An incubator's inner door is a glass pane, 5 mm thick, 646 mm high and 4.2 kg. This part frames its hinge edge and holds its pivots. Datum: the pane's hinge edge and outer face.

The door turns about an axis 10 mm outside the edge and 0.5 mm in front of the face. Pins 5.9 mm thick stand on brackets 656 mm apart. They run in plastic bushes, 10 mm outside, pressed 23 mm deep into this part at the bottom and 15 mm at the top, with shoulders of 2 and 1 mm. Some doors are hung on the other side, turned end for end. The frame's top and bottom rails butt against this part 7 mm inside the pane's edge. The cabinet is 6 mm behind the pane.

The open door must bear 100 N down at its free edge, 535 mm from the axis. With the pane's weight that puts about 100 N sideways on each pivot. Warm, humid air; ethanol. 3,000 a year.

Glass groove and pivot socket both run the full height, so one extruded section holds both. It is 6063-T6, sawn to 652 mm and anodised against moisture and ethanol. Between the brackets 4 mm remain, for 3 mm of bush shoulders and 1 mm of play.

The groove is 5.4 mm wide, which leaves 0.4 mm for adhesive, and it covers the glass by 7 mm. Its rear lip is 1.5 mm thick, so 4.5 mm stays free in front of the cabinet.

The socket is extruded with a 9.6 mm bore and reamed to 10 mm at the ends only, where the bushes need a true fit. Both ends are reamed 25 mm deep, so either takes the longer bush and the door can hang on either side. The wall round the bush is 1.9 mm.

A 4 mm web joins socket and groove. If 11 mm of the 1.1 mm front lip alone takes 100 N, 0.45 mm off centre, it sees 100 / 12 + 45 / 2.2 = 29 MPa.

The model, in FreeCAD:

```python
"""Hinge stile. Its socket is reamed at both ends for the bushes.

The origin is 3 mm outside the pane's hinge edge, 2.5 mm behind its outer face
and at mid-height; +x runs into the pane, +y toward the cabinet, +z up.
"""

import FreeCAD as App
import Part
from FreeCAD import Vector

PANE = 5
PANE_Y = -6
FRAME_W, FRAME_H, RAIL_W, RAIL_D, RAIL_WALL = 528, 652, 10, 8, 1.5
FRAME_Y = PANE_Y - PANE / 2
PIVOT_X = -271
PIVOT_Y = -11.5
SOCKET_D = 10
SOCKET_AT, SOCKET_DEEP = (PIVOT_X + FRAME_W / 2, PIVOT_Y - FRAME_Y), 25


def rail(length):
    """Open toward +x, with its back on x = 0."""
    z = -length / 2
    bar = Part.makeBox(RAIL_W, RAIL_D, length, Vector(0, -RAIL_D / 2, z))
    bar = bar.makeFillet(0.5, [e for e in bar.Edges if e.BoundBox.ZLength > 1])
    groove = PANE + 0.4
    bar = bar.cut(Part.makeBox(RAIL_W, groove, length, Vector(RAIL_WALL, -0.2 - groove / 2, z)))

    web = Part.makeBox(2.6, 4, length, Vector(-1.3, -3.5, z))
    centre = Vector(*SOCKET_AT, z)
    socket = Part.makeCylinder(SOCKET_D / 2 + 1.9, length, centre)
    bore = Part.makeCylinder(SOCKET_D / 2 - 0.2, length, centre)
    return bar.multiFuse([web, socket]).cut(bore).removeSplitter()


stile = rail(FRAME_H)
for s in (-1, 1):
    base = Vector(*SOCKET_AT, s * FRAME_H / 2 - SOCKET_DEEP)
    stile = stile.cut(Part.makeCylinder(SOCKET_D / 2, 2 * SOCKET_DEEP, base))

result = stile.removeSplitter()
Part.show(result)
```
